- Rises 50 mm with 7 kN on it and carries a turntable. Datum: the turning axis and the frame's top, in mm.
- Slewing bearing on top: fixed ring 286 inside, 340 outside, twelve M8 screws on a 312 circle. It must sit flat and centred.
- Its drive hangs below at (0, 225): 50 pilot, four M5 threads on a 70 circle. The pinion meshes with the bearing's teeth.
- Four lugs below, 19 thick, at (±123.5, ±130), to be welded on. Each passes up to 3.3 kN from a lifting link, whose middle runs 16 mm outside the lug's.
- Guide posts, 25 across, pass through at (±212, ±86). Their bushings hang below on four M5 screws in a 36 square.
- Position sensor M12 at (0, -128); a camera stands on the middle, with M4 screws at x ±32.
- A shroud, 537 inside, turns round the frame.
- Yearly need: 300.

The lugs stand almost under the bearing, 179 mm from the axis against 156 for its screws, so a flat plate will do. The links push a little further out, 191 mm from the axis: 3.3 kN x 35 mm over a strip 100 wide and 8 thick gives 108 MPa. I use S355, 9.53 mm thick and laser-cut.

The turning shroud limits the outline. The plate is 488 x 356 mm with cut corners and a tongue for the drive, whose corners reach 264 mm from the axis, 5 mm inside the shroud. Four 90 mm holes save weight.

Slots take the lugs' tabs. Welding warps the plate, so the bearing's seat is machined afterwards: a recess 340 mm across and 1.5 deep, which centres the ring. The drive's 50 mm bore is cut in the same set-up, because it sets the gear mesh. The laser makes it 46, because a bore lasered at 50 would leave nothing to cut. About 8 mm of thread remain for the M8 screws. Posts pass through 27 mm holes, and the bushings' screws go in from above.

The part in CadQuery (millimetres):

```python
"""Lifted frame. The origin is on the turning axis, at the underside; the frame's top is at z = 9.53."""

from math import atan2, cos, degrees, radians, sin, sqrt
import cadquery as cq

SIDES = (1, -1)  # left, right
IN3_8 = 9.53
IN3_4 = 19.05
CLEAR = {3: 3.4, 4: 4.5, 5: 5.5, 6: 6.6, 8: 9, 10: 11}  # clearance holes
SINK = 2.24  # countersink, in screw diameters
TAB_PLAY = 0.2
MODULE = 2.5
RING_TEETH = 160
PINION_TEETH = 20
RING_RACE = 340
RING_INNER_PCD = 312
RING_SEAT_D = 280
RING_SEAT_DEPTH = 1.5
CARRIAGE_W = 488
CARRIAGE_L = 356
TURN_Y = MODULE * (RING_TEETH + PINION_TEETH) / 2
TURN_PILOT = 50
TURN_PCD = 70
HOME_Y = -128
SHAFT_Y = 130
CRANK_X = 114
ARM_T = IN3_4
LINK_LUG_TAB = 20
POST_X = 212
POST_Y = 86
POST_D = 25
GUIDE_BOLTS = 36
EYE_SCREW = 32


def polar(r, angle):
    return r * cos(radians(angle)), r * sin(radians(angle))


def ring_of(pcd, count, start=0):
    return [polar(pcd / 2, start + 360 * k / count) for k in range(count)]


def square_of(side):
    return [(x * side / 2, y * side / 2) for x in SIDES for y in SIDES]


def shifted(points, dx, dy):
    return [(x + dx, y + dy) for x, y in points]


POSTS = [(s * POST_X, e * POST_Y) for s in SIDES for e in (-1, 1)]
RING_BOLTS = ring_of(RING_INNER_PCD, 12, 15)
TURN_BOLTS = ring_of(TURN_PCD, 4, 45)
GUIDE_TURNS = [degrees(atan2(y, x)) for x, y in POSTS]  # a flat of each flange faces the slewing ring, so that a driver reaches all four screws
GUIDE_SCREWS = [p for post, turn in zip(POSTS, GUIDE_TURNS) for p in shifted(ring_of(GUIDE_BOLTS * sqrt(2), 4, turn + 45), *post)]
RACK_EYE_SCREWS = [(s * EYE_SCREW, 0) for s in SIDES]
faced = True

side = [(CARRIAGE_W / 2 - 102, CARRIAGE_L / 2), (CARRIAGE_W / 2 - 12, POST_Y + 32), (CARRIAGE_W / 2, POST_Y)]
half = [(42, TURN_Y + 37), (58, CARRIAGE_L / 2), *side, *[(x, -y) for x, y in side[::-1]]]

part = (
    cq.Workplane("XY")
    .polyline(half + [(-x, y) for x, y in half[::-1]])
    .close()
    .extrude(IN3_8)
)
part = part.edges("|Z").filter(lambda e: abs(e.Center().y) < CARRIAGE_L / 2 - 1).fillet(12)
part = part.edges("|Z").filter(lambda e: abs(abs(e.Center().y) - CARRIAGE_L / 2) < 0.001).fillet(20)
part = part.edges("|Z").edges(">Y").fillet(14)

part = (
    part.faces(">Z")
    .workplane(origin=(0, 0, 0))
    .pushPoints(square_of(120))
    .hole(90)
    .pushPoints(POSTS)
    .hole(POST_D + 2)
    .pushPoints([(0, TURN_Y)])
    .hole(TURN_PILOT - 4)  # bored to size after welding
    .pushPoints([(0, HOME_Y)])
    .hole(12.5)
    .pushPoints([(s * (CRANK_X + ARM_T / 2), e * SHAFT_Y) for s in SIDES for e in SIDES])
    .rect(ARM_T + TAB_PLAY, LINK_LUG_TAB + TAB_PLAY)
    .cutThruAll()
    .pushPoints(GUIDE_SCREWS)
    .hole(CLEAR[5])
    .pushPoints(RACK_EYE_SCREWS)
    .hole(4)
)

if faced:
    part = (
        part.faces(">Z")
        .workplane(origin=(0, 0, 0))
        .pushPoints(RING_BOLTS)
        .hole(8)
        .pushPoints([(0, TURN_Y)])
        .hole(TURN_PILOT)
        .pushPoints(shifted(TURN_BOLTS, 0, TURN_Y))
        .cskHole(CLEAR[5], SINK * 5, 90)
        .pushPoints([(0, 0)])
        .circle(RING_RACE / 2)
        .circle(RING_SEAT_D / 2)
        .cutBlind(-RING_SEAT_DEPTH)
    )

result = part
```
